The shaft holds a drone propeller motor's rotating bell in its bearings. Magnets, bell and propeller are joined directly, so no driving torque passes through it. It does carry 350 N of lift, upward, at up to 2,300 rpm.

Heights from the underside of the lower bearing:
- bearings with 15 mm bore at 0 to 9 and 27 to 36, with a loose spacer between their inner rings
- bell, with a 15.00 mm bore, from 48 to 62
- a 20 mm cap with a 6.4 mm hole clamps the stack at 0, and another at 62

The shaft must set the distance from upper bearing to bell. The bell goes on with a press fit; the bearings must come off for replacement. Rain and spray get in. Volume: 2,000 a year.

Everything on this shaft is clamped against one collar. It is 20 mm in diameter and fills the 12 mm between upper bearing and bell, so it sets their distance and gives both a square seat.

The bearing seat is 15.01 mm, a light fit. The bell's seat is 15.03 mm in a 15.00 mm bore, a firm press. The ends stop 0.3 mm short of the lower bearing's face and 0.5 mm short of the bell's top, so the caps clamp the rings and the bell, not the shaft.

Each end is tapped M6, 13 mm deep. The lift of 350 N puts only 350 / 20.1 = 17 MPa in a screw.

Stainless 420 resists the wet and can be hardened. The shaft is turned from both ends, hardened to 48 HRC, then ground on its seats. The two corners where the seats meet the collar have a radius of 0.2 mm: a grinding wheel cannot leave them sharp, and a hardened shaft could crack at a sharp corner. The radius may be 0.3 mm at most, so that the bearing's rounded edge and the 0.5 mm chamfer in the bell's bore still clear it.

The model, in CadQuery:

```python
"""Motor shaft, propeller end up. The underside of the lower bearing lies at z = 42."""

import math
import cadquery as cq

BEARING_BORE = 15
BEARING_W = 9
BEARING_ZS = (42, 69)
BELL_ROOF = 90
BELL_BOSS = 104
COLLAR_R = 10
CORNER_R = 0.2  # where the seats meet the collar; 0.3 at most, to clear the bearing's edge and the bell's chamfer
PITCH = {6: 1}
SIDES = (1, -1)


def drilled(body, z, way, d, depth, tap):
    """Cuts drilled holes with their points; threads are plain, at the major diameter."""
    core = (d - PITCH[d]) / 2
    tip = depth + core / math.tan(math.radians(59))
    hole = (
        cq.Workplane("XZ")
        .moveTo(0, z)
        .lineTo(d / 2, z)
        .lineTo(d / 2, z + way * tap)
        .lineTo(core, z + way * tap)
        .lineTo(core, z + way * depth)
        .lineTo(0, z + way * tip)
        .close()
        .revolve(360, (0, 0, 0), (0, 1, 0))
    )
    return body.cut(hole)


CARRIER_TOP = BEARING_ZS[1] + BEARING_W
SHAFT_ENDS = (BEARING_ZS[0] + 0.3, BELL_BOSS - 0.5)
BEARING_SEAT_R = BEARING_BORE / 2 + 0.005
BELL_SEAT_R = BEARING_BORE / 2 + 0.015

shaft = (
    cq.Workplane("XZ")
    .moveTo(0, SHAFT_ENDS[0])
    .lineTo(BEARING_SEAT_R - 0.5, SHAFT_ENDS[0])
    .lineTo(BEARING_SEAT_R, SHAFT_ENDS[0] + 0.5)
    .lineTo(BEARING_SEAT_R, CARRIER_TOP - CORNER_R)
    .tangentArcPoint((BEARING_SEAT_R + CORNER_R, CARRIER_TOP), relative=False)
    .lineTo(COLLAR_R, CARRIER_TOP)
    .lineTo(COLLAR_R, BELL_ROOF)
    .lineTo(BELL_SEAT_R + CORNER_R, BELL_ROOF)
    .tangentArcPoint((BELL_SEAT_R, BELL_ROOF + CORNER_R), relative=False)
    .lineTo(BELL_SEAT_R, SHAFT_ENDS[1] - 0.5)
    .lineTo(BELL_SEAT_R - 0.5, SHAFT_ENDS[1])
    .lineTo(0, SHAFT_ENDS[1])
    .close()
    .revolve(360, (0, 0, 0), (0, 1, 0))
)
for z, way in zip(SHAFT_ENDS, SIDES):
    shaft = drilled(shaft, z, way, d=6, depth=17, tap=13)

result = shaft
```
